The spark hood of a small cut-off stand hangs on a rod from the swinging arm. The rod's job is to let the user bring the hood over the disc and lock it there. Datum: the near face of the arm's lug, and the axis of its hole.

- The lug is 12 mm thick, with a 5.2 mm hole parallel to the grinder's spindle. One M4 screw locks the rod at any angle and depth.
- The spindle's axis is 79.5 mm from the hole's axis.
- The hood's sleeve is 28 mm long, with a 5.5 mm bore, clamped between two M5 nuts. To centre the hood, the sleeve's axis must lie 94 mm from the spindle's.
- In use, the sleeve's outer end is 121 mm from the lug.
- The hood weighs about 0.2 kg and shakes with the grinder.
- Sparks and damp; 20,000 a year.

The hole is 79.5 mm from the spindle and the sleeve must be at 94 mm, so a straight rod can't centre the hood. A crank of 16.5 mm can: as the rod turns in the lug, the sleeve's distance runs from 63 to 96 mm. Sliding the rod sets the hood along the spindle.

The rod is 5 mm in diameter, which suits both the lug and M5 nuts. The hood's 2 N, about 115 mm from the lug, makes 0.23 Nm and only 19 MPa. That leaves room for shaking and knocks, and cold-drawn C45 resists bending in use.

It spans 187 mm end to end. The long straight on the hood's side holds the sleeve and both nuts, with an M5 thread on its last 46 mm, which reaches under the sleeve to the inner nut; the other straight slides in the lug. Both bends have a 14 mm radius, nearly three diameters, so the wire bends cold without cracking. Its ends are chamfered, and it is zinc plated.

The part in CadQuery (millimetres):

```python
"""Guard rod. X runs from the hood toward the lug, and the axis of the lug's hole is at Y = Z = 0.
In use the lug's near face lies at X = 51."""

from math import cos, radians, sin, tan
import cadquery as cq

ROD_D = 5
ROD_X = (-82, 105)
ROD_CRANK_X = 9
ROD_CRANK = 16.5
ROD_ANGLE = 43
ROD_BEND_R = 14

angle = radians(ROD_ANGLE)
run = ROD_CRANK / tan(angle)
setback = ROD_BEND_R * tan(angle / 2)  # from each corner to the ends of its bend
dx, dz = setback * cos(angle), setback * sin(angle)

path = (
    cq.Workplane("XZ")
    .moveTo(ROD_X[0], -ROD_CRANK)
    .lineTo(ROD_CRANK_X - setback, -ROD_CRANK)
    .tangentArcPoint((ROD_CRANK_X + dx, -ROD_CRANK + dz), relative=False)
    .lineTo(ROD_CRANK_X + run - dx, -dz)
    .tangentArcPoint((ROD_CRANK_X + run + setback, 0), relative=False)
    .lineTo(ROD_X[1], 0)
    .wire()
)

rod = (
    cq.Workplane("YZ", origin=(ROD_X[0], 0, -ROD_CRANK))
    .circle(ROD_D / 2)
    .sweep(path)
    .faces("<X or >X")
    .edges()
    .chamfer(0.5)
)

result = rod
```
